Inside a plate washer, four valves hang above the chassis floor, and the wash arm's hinge block stands over them. This part carries both. It also keeps leaking buffer away from a circuit board on its left.

Datum: rear left fixing hole in the floor; x right, y front, z up.

- Floor holes 3.4 mm: x 0 and 112.5, y 0 and 68, screws from below.
- Hinge block: underside z 51.5, x 23.5 to 120, y -24.8 to -6, M4 screws from above at x 41 and 102.5, y -14. It is also screwed to the rear panel and pulls up with 57 N.
- Valves: 20 mm square, 39 mm deep, centres x 19, 42, 65, 88, y 61; hose tails reach y 42 and 80; M3 threads at (-6, -6) and (6, 6) from each centre.
- An 8 mm post passes at x 11, y 6.
- Grommets for 8 mm holes at x 39, 53.5 and 76.5, y 1.
- Circuit board ends at x -16 and runs from y -24.5 to 78; rear panel at y -24.8.
- Buffer inlets: hose tails inside the rear panel at x 19 and 42, y -20.3 to -11.3, z 40.5.
- 1,000 a year.

A table on two legs does all three jobs, and bent sheet makes it without a tool. Stainless 304, 1.5 mm thick, stands in the wet bay without a coating.

The left leg is an unbroken wall 101 mm long, from y -21 to 80, between the valves and the circuit board. If it were only as long as the right leg, from y -7 to 75, the board would run on past it by 17.5 mm at the rear, beside the buffer inlets' hose joints, and by 3 mm at the front, where the valves' hose tails would stick out 5 mm beyond the wall. A leak there could reach the board. The 3.8 mm still open at the rear panel lie behind the hose joints, which begin at y -20.3. The table's front edge lies at y 80 with the leg's. The wiring's designer is asked to lead the arm's cable round the leg's front end, which takes some 50 mm more cable, and to keep all wires and hoses that turn there in front of y 81. Both legs end in 12 mm feet turned inwards, so the outside stays narrow. Clinch nuts in the feet take the floor screws from below.

The table runs 14 mm past the right leg at the rear, which brings it under the hinge block's screws. Two M4 clinch nuts sit on its underside there, so the block's upward pull seats them more firmly. The rear panel shares that load.

The valves hang from pairs of 3.4 mm holes, with their screws reached from above. The post has a 9 mm hole and so never touches the sheet. All bends have an inside radius of one thickness.

CAD program (build123d, mm):

```python
"""Valve bridge. Its left leg walls the valves off from the circuit board.
The brief's datum, on top of the floor, lies at x 132, y 31, z 9.5 here."""

from itertools import product as grid
from build123d import *

X = Vector(1, 0, 0)
Z = Vector(0, 0, 1)
CUT = Mode.SUBTRACT
M3 = 3.4
CLINCH = {3: 4.2, 4: 5.4}  # holes for self-clinching nuts and standoffs
THIN = 1.5
FOOT_H = 8
FLOOR_Z = FOOT_H + THIN
PORT_X = [151 + 23 * i for i in range(4)]
BRIDGE_X, BRIDGE_Y, BRIDGE_Z, VALVE_Y = (122, 254.5), (24, 106), 61, 92
WALL_Y = (10, 111)  # the table and its left leg, which screens the board from the inlets' hose joints and the valves' tails
BRIDGE_FEET = list(grid((132, 244.5), (31, 99)))
RISERS = [(171, 32), (185.5, 32), (208.5, 32)]  # where the cable and the hoses go up to the arm
VALVE_HOLES = [(x + d, VALVE_Y + d) for x in PORT_X for d in (-6, 6)]
BLOCK_HOLES = [(173, 17), (234.5, 17)]
BAR_X = 143
DRIVER_Y = 192
DRIVER_L = 28
STROKE = 138
NECK_D = 6
POSTS = [DRIVER_Y - STROKE - (DRIVER_L + NECK_D) / 2, DRIVER_Y + (DRIVER_L + NECK_D) / 2, 340]


def rods(d, starts, way, length, mode=Mode.ADD):
    add([Solid.make_cylinder(d / 2, length, Plane(start, z_dir=way)) for start in starts], mode=mode)


def holes(d, starts, way, length):
    rods(d, starts, way, length, CUT)


def level(points, z):
    return [(x, y, z) for x, y in points]


def sheet(plane, outline, t, rounded=(), r=3):
    """Flat metal behind the plane; the corners whose numbers are listed are rounded."""
    with BuildSketch() as flat:
        Polygon(*outline, align=None)
        if rounded:
            fillet([flat.vertices().sort_by_distance(outline[k])[0] for k in rounded], r)
    add(Solid.extrude(plane * flat.face(), plane.z_dir * -t))


def fold(a, b, up, t, angle=90):
    """A bend of inside radius t along the edge from a to b, with the sheet on its right seen from up. Gives the flange's plane."""
    plane, width = Plane(a, x_dir=Vector(b) - Vector(a), z_dir=up), (Vector(b) - Vector(a)).length
    edge = Face(Wire.make_polygon([(0, 0, 0), (width, 0, 0), (width, 0, -t), (0, 0, -t)]))
    add(Solid.revolve(plane * edge, angle, Axis(plane.from_local_coords((0, 0, t)), plane.x_dir)))
    return Plane(plane.location * Pos(Z=t) * Rot(X=angle) * Pos(Z=-t))


def flange(a, b, up, t, length, r=3):
    width = (Vector(b) - Vector(a)).length
    sheet(fold(a, b, up, t), [(0, 0), (width, 0), (width, length), (0, length)], t, (2, 3) if r else (), r)


def rectangle(xs, ys):
    return [(xs[0], ys[0]), (xs[1], ys[0]), (xs[1], ys[1]), (xs[0], ys[1])]


t, (y0, y1), low = THIN, BRIDGE_Y, FLOOR_Z + 2 * THIN
x0, x1, under_z = BRIDGE_X[0] + 2 * t, BRIDGE_X[1] - 2 * t, BRIDGE_Z - t
with BuildPart() as bridge:
    sheet(Plane.XY.offset(BRIDGE_Z), rectangle((x0, x1), WALL_Y), t, (1, 2))
    flange((x0, WALL_Y[1], under_z), (x0, WALL_Y[0], under_z), -Z, t, under_z - t - low, 0)
    flange((x1, y0, under_z), (x1, y1, under_z), -Z, t, under_z - t - low, 0)
    flange((x0 - t, WALL_Y[1], low), (x0 - t, WALL_Y[0], low), X, t, 12)
    flange((x1 + t, y0, low), (x1 + t, y1, low), -X, t, 12)
    holes(CLINCH[3], level(BRIDGE_FEET, FLOOR_Z), Z, t)
    holes(CLINCH[4], level(BLOCK_HOLES, under_z), Z, t)
    holes(M3, level(VALVE_HOLES, under_z), Z, t)
    holes(9, [(BAR_X, POSTS[0], under_z)], Z, t)
    holes(8, level(RISERS, under_z), Z, t)

result = bridge.part
```
